Two identical countershafts step down the speed in a robot's wrist drive. Each carries a wheel, driven from the motor side, and drives the next gear toward the wrist.

- Bearings: two ball bearings, 12 mm bore and 8 mm wide. Their facing sides are 25.5 mm apart; take the first as zero. One of the two can move 0.2 mm outward in its seat, which gives the shaft its end play.
- Next gear, first position: module 1.25, 64 teeth, from 1 to 16 mm, at 50.625 mm centres.
- Next gear, second position: module 1.25, 66 teeth, from 1 to 9 mm, at 51.875 mm centres.
- Carried wheel: 16.00 mm bore, 8 mm wide, from 16.5 to 24.5 mm.
- Worst load: 24.6 N m and 2.3 kN at the teeth, reversing.
- Grease-filled room.

The robot uses both, so 3,000 are needed a year.

Both centre distances give the same answer: 17 teeth of module 1.25. That is about the fewest that a 20° tooth allows without undercut or profile shift, so one standard form serves both positions.

Tooth and shaft are one piece, because a separate pinion would leave little metal over a bore. At 2.3 kN the root stress is about 2,300 / (15 × 1.25 × 0.30) = 410 MPa. That calls for case-hardened 16MnCr5, turned, hobbed, hardened and ground.

The teeth are 15.5 mm wide and run straight up to the wheel seat. That seat is 16.04 mm, so the wheel, pressed on warm at 150 °C, grips with 0.04 mm of interference and needs no keyway. Its torsional stress is 24,600 / 810 = 30 MPa.

Each end has a 12 mm journal, 8 mm long, and a 15 mm shoulder 1 mm wide that meets the bearing's inner ring. The whole shaft is 41.5 mm long.

The model, in build123d:

```python
"""J5 pinion shaft. z = 0 is the end of the first journal; the brief's zero lies at z = 8."""

import math
from collections import namedtuple
from itertools import accumulate
from build123d import *

Z = Vector(0, 0, 1)
FLATS, BORES, HOLES = ("face", "pocket", "notch"), ("bore", "seat", "spigot"), ("hole", "tap", "tap through", "ream", "sink")
Turned = namedtuple("Turned", "outside inside noses", defaults=[(), (0, 0)])
Teeth = namedtuple("Teeth", "module count start width backlash shift", defaults=[0])


def on_y(y, points):
    return [Vector(x, y, z) for x, z in points]


def polar(radius, angle, centre=(0, 0)):
    return centre[0] + radius * math.cos(math.radians(angle)), centre[1] + radius * math.sin(math.radians(angle))


def box(u0, u1, v0, v1):
    return [(u0, v0), (u1, v0), (u1, v1), (u0, v1)]


def tip(teeth):
    return teeth.module * (teeth.count + 2 + 2 * teeth.shift)


LEAD_IN = 0.5
CLOSE_BACKLASH = 0.025
SEAL_LEAD = 4.5
SHRINK = 0.04
PORT = 9.728
GLAND = 32
PITCH = {3: 0.5, 4: 0.7, 5: 0.8, 6: 1, 8: 1.25, 10: 1.5, 12: 1.75, 16: 2, PORT: 0.907, GLAND: 1.5}
TAP_DRILL = {3: 2.5, 4: 3.3, 5: 4.2, 6: 5, 8: 6.8, 10: 8.5, 12: 10.2, 16: 14, PORT: 8.8, GLAND: 30.5}
J5_SHAFT_TEETH = Teeth(1.25, 17, 9, 15.5, CLOSE_BACKLASH)
J5_SHAFT = Turned([(12, 8), (15, 1), (tip(J5_SHAFT_TEETH), 15.5), (16 + SHRINK, 8), (15, 1), (12, 8)])
KEY_PROUD = {8: 3, 6: 2.5, 4: 1.5}  # DIN 6885; the hub's keyway is 0.3 deeper


def at(point, axis, toward=None):
    """The place whose z lies along axis, and whose x points toward the given way."""
    return Plane(Vector(point), x_dir=toward, z_dir=axis).location


def outline(spots, radius=0):
    face = Face(Wire.make_polygon(spots))
    return face.fillet_2d(radius, face.vertices()) if radius else face


def prism(spots, way, radius=0):
    return Solid.extrude(outline(spots, radius), way)


def spun(profile):
    """A body of revolution about z from (radius, z) corners."""
    return Solid.revolve(outline(on_y(0, profile)), 360, Axis.Z)


def drill_point(r, deep):
    """140 degrees, with its chisel edge."""
    return [(r, -deep), (0.1, -deep - 0.36 * r), (0, -deep - 0.36 * r)]


def cutter(cut):
    """What a round feature takes away, with its mouth at z = 0."""
    r, deep = cut.d / 2, cut.depth
    if cut.kind == "tap":
        core, drilled = TAP_DRILL[cut.d] / 2, deep + 3 * PITCH[cut.d]
        return spun([(0, 0), (r, 0), (r, -deep), (core, -deep), *drill_point(core, drilled)])
    if cut.kind == "ream":
        return spun([(0, 0), (r, 0), *drill_point(r, deep + 1)])
    if cut.kind == "seat":
        return spun([(0, 0), (r + LEAD_IN, 0), (r, -LEAD_IN), (r, -deep), (0, -deep)])
    if cut.kind == "sink":
        return spun([(0, 0), (r, 0), (1, 1 - deep), (0, 1 - deep)])
    return spun(box(cut.inner / 2 if cut.kind == "spigot" else 0, r, -deep, 0))


def machine(cuts):
    """Takes the listed faces, pockets, bores and holes from the part that is being built."""
    flats = [prism(cut.spots, cut.out * -cut.depth, cut.inner) for cut in cuts if cut.kind in FLATS]
    bores, holes = ([cutter(cut).moved(at(spot, cut.out)) for cut in cuts if cut.kind in kinds for spot in cut.spots] for kinds in (BORES, HOLES))
    for tools in filter(None, (flats, bores, holes)):
        add(tools, mode=Mode.SUBTRACT)


def stepped(steps, sign, square_at=0, noses=(0, 0)):
    """(radius, z) corners of a row of diameters, with a lead-in at each free end but for the diameter square_at."""
    ends = [0, *accumulate(length for _, length in steps)]
    corners = [(d / 2, z) for (d, _), z0, z1 in zip(steps, ends, ends[1:]) for z in (z0, z1)]
    (r0, z0), (r1, z1) = corners[0], corners[-1]
    (off0, long0), (off1, long1) = ((nose, SEAL_LEAD) if nose else (LEAD_IN, LEAD_IN) for nose in noses)
    first = [(r0 - sign * off0, z0), (r0, z0 + long0)] if 2 * r0 not in (0, square_at) else [(r0, z0)]
    last = [(r1, z1 - long1), (r1 - sign * off1, z1)] if 2 * r1 not in (0, square_at) else [(r1, z1)]
    return first + corners[1:-1] + last


def length_of(shape):
    return sum(length for _, length in shape.outside)


def root_of(teeth):
    return tip(teeth) - 4.5 * teeth.module


def tooth_outline(teeth):
    """20 degree involute, with a tooth centred on +x."""
    pitch_r, alpha = teeth.module * teeth.count / 2, math.radians(20)
    base, top, root = pitch_r * math.cos(alpha), tip(teeth) / 2, root_of(teeth) / 2
    half = (math.pi / 2 + 2 * teeth.shift * math.tan(alpha) - teeth.backlash / teeth.module) / teeth.count + math.tan(alpha) - alpha
    low = max(root, base)
    radii = [low + (top - low) * share for share in (0, 0.15, 0.4, 0.7, 1)]
    flank = [(r, math.degrees(half - math.tan(math.acos(base / r)) + math.acos(base / r))) for r in radii]
    edges, step = [], 360 / teeth.count
    for k in range(teeth.count):
        rise, fall = ([Vector(*polar(r, k * step + side * a)) for r, a in flank] for side in (-1, 1))
        feet = [Vector(*polar(root, k * step + a)) for a in (-flank[0][1], flank[0][1], step - flank[0][1])]
        edges += [Edge.make_line(feet[0], rise[0])] if root < base else []
        edges += [Edge.make_spline(rise), Edge.make_line(rise[-1], fall[-1]), Edge.make_spline(fall[::-1])]
        edges += [Edge.make_line(fall[0], feet[1])] if root < base else []
        edges += [Edge.make_line(feet[1], feet[2])]
    return Wire(edges)


def keyway_top(motor):
    return motor.shaft / 2 + KEY_PROUD[motor.key] + 0.3


shape = J5_SHAFT
teeth = J5_SHAFT_TEETH
cuts = ()
keyed_to = None
keyway_end = 0

bore, rim = stepped(shape.inside or [(0, length_of(shape))], -1), root_of(teeth) - 0.1 if teeth else 0
outside = [(rim if teeth and d == tip(teeth) else d, length) for d, length in shape.outside]
with BuildPart() as piece:
    with BuildSketch(Plane.XZ):
        Polygon(*dict.fromkeys((round(r, 6), z) for r, z in stepped(outside, 1, rim, shape.noses) + bore[::-1]), align=None)
    revolve(axis=Axis.Z)
    machine(cuts)
    if keyed_to:
        with BuildSketch(Plane.XY.offset(keyway_end)):
            Rectangle(keyway_top(keyed_to), keyed_to.key, align=(Align.MIN, Align.CENTER))
        extrude(amount=length_of(shape), mode=Mode.SUBTRACT)
    if teeth:
        extrude(Pos(0, 0, teeth.start) * Face(tooth_outline(teeth), [Wire.make_circle(rim / 2)]), amount=teeth.width, dir=Z)

result = piece.part
```
